Design the plate that ends each leg of a seabed lander. The leg is a 50 mm square aluminium tube with a 4 mm wall, standing centrally on the plate. Below comes a plastic shoe, 100 mm across, with a hollow spigot 40 mm in diameter that rises 9 mm into the plate on the leg's axis; two M6 screws, put in from above at 40 mm either side of that axis, hold the shoe. Each leg presses down with up to 5.3 kN when the ship heaves. The leg must fill and drain through its foot, and the plate is handled on deck. Eight are needed a year.

The load is small for a plate: 5.3 kN through the tube's 736 mm² is 7 MPa, and on the shoe it spreads to under 1 MPa. The interfaces decide the rest. It is cut by laser from 10 mm aluminium 6061, which welds to the leg, and 10 mm leaves the shoe's 9 mm spigot just short of the upper face.

The outline is 100 mm square, to cover the shoe, with 12 mm corners. The hole in the middle is 40.4 mm. That locates the spigot, stays inside the tube's 42 mm bore so that the whole tube wall rests on metal, and lets water through the hollow spigot.

The two 6.6 mm screw holes lie 15 mm outside the tube's faces, which leaves room for the weld and a screw head. They are drilled in a jig after the laser. Tumbling takes the sharp edges off before welding.

The model, in CadQuery:

```python
"""Foot pad."""

import cadquery as cq

SIDES = (1, -1)

CLEAR = {3: 3.4, 5: 5.5, 6: 6.6, 8: 9, 10: 11}
FOOT_PAD, FOOT_PAD_T = 100, 10
SHOE_SPIGOT = 40
SHOE_SCREWS = [(s * 40, 0) for s in SIDES]

result = (
    cq.Workplane("XY")
    .box(FOOT_PAD, FOOT_PAD, FOOT_PAD_T, centered=(True, True, False))
    .edges("|Z")
    .fillet(12)
    .faces(">Z")
    .workplane(origin=(0, 0, 0))
    .hole(SHOE_SPIGOT + 2 * 0.2)
    .pushPoints(SHOE_SCREWS)
    .hole(CLEAR[6])
)
```
